Seal between a parcel locker and its side-hung door, outdoors in driving rain. Distances run from the hinge axis toward the lock, heights from the ground.

- Locker face: flat sheet, 88.5 mm inboard of the hinge axis. Its opening runs from 42 to 484 mm and from 544 to 1,219 mm high.
- Door liner: flat sheet from 8 to 500 mm and from 528 to 1,235 mm high. It stops 7 mm from the face when shut.
- Over the wheel, the liner's lower edge climbs from (233, 528) through (130, 612) to 658 mm at the hinge side. The opening follows 16 mm inside it.
- The door swings 100 degrees, and the liner's hinge-side edge must not drag on the seal.
- Total closing force: at most 120 N.
- Needed: 100 a year.

With 7 mm left between face and liner, I choose foam 10 mm thick, squeezed by 30 %. Soft semi-closed EPDM presses with about 3 kPa at that squeeze; common closed-cell sponge presses several times harder, and would break the limit on closing force. A ring 2.2 m long and 16 mm wide then needs about 105 N, inside the limit. Except at the hinge side, the 16 mm is the full band between the opening's edge and the liner's.

The hinge side sets the one awkward dimension. As the door opens, the liner's edge swings across the face on a radius of 81.9 mm. I start the foam 26 mm from the hinge axis. There the edge has already risen to 10.8 mm above the face, so it clears the relaxed foam by 0.8 mm instead of rubbing it.

The ring is laser cut in one piece, so there is no joint to leak, and its outer corners have a 20 mm radius. It is glued to the locker's face.

The part in FreeCAD (millimetres):

```python
"""Front gasket. The hinge axis lies at x = -480, x runs toward the lock, and y is the height above the ground."""

import math
import FreeCAD as App
import Part
from FreeCAD import Vector

DOORS = {"front": (-480, 60, -510, -255), "rear": (570, 100, 586, 242)}
DOOR_Z0 = 505
DOOR_Z1 = 1266
DOOR_ARCH_Z = 638
GASKET_T, GASKET_W, GASKET_START = 10, 16, 26  # so far from the hinge that the liner's edge swings over it
LINER_END = 40  # so far from the lock's seam that the liner swings past the latch


def polygon(corners):
    """A face through corners (u, v, radius)."""
    if sum(a[0] * b[1] - a[1] * b[0] for a, b in zip(corners, corners[1:] + corners[:1])) < 0:
        corners = corners[::-1]
    points = [Vector(u, v, 0) for u, v, _ in corners]
    arcs = []
    for i, (_, _, radius) in enumerate(corners):
        point = points[i]
        back = (points[i - 1] - point).normalize()
        ahead = (points[(i + 1) % len(points)] - point).normalize()
        half = back.getAngle(ahead) / 2
        reach = radius / math.tan(half)
        middle = (back + ahead).normalize() * (radius / math.sin(half) - radius)
        arcs.append((point + back * reach, point + middle, point + ahead * reach))
    edges = []
    for arc, following in zip(arcs, arcs[1:] + arcs[:1]):
        edges.append(Part.Arc(*arc).toShape())
        edges.append(Part.LineSegment(arc[2], following[0]).toShape())
    return Part.Face(Part.Wire(edges))


def door_way(door):
    """From a door's hinge toward its lock, along x."""
    return math.copysign(1, DOORS[door][1] - DOORS[door][0])


def liner_outline(door, by=0, start=GASKET_START):
    hinge, lock, _, rise = DOORS[door]
    way, top, low = door_way(door), DOOR_Z1 - 31, DOOR_Z0 + 23
    corners = [(hinge + way * start, top), (lock - way * LINER_END, top), (lock - way * LINER_END, low), (rise + way * 8, low), (rise - way * 95, 612), (hinge + way * start, DOOR_ARCH_Z + 20)]
    outline = polygon([(*c, 20) for c in corners])
    return outline.makeOffset2D(by) if by else outline


outline = liner_outline("front")
window = liner_outline("front", -GASKET_W)

piece = outline.extrude(Vector(0, 0, GASKET_T))
piece = piece.cut(window.extrude(Vector(0, 0, GASKET_T)))

result = piece
Part.show(result)
```
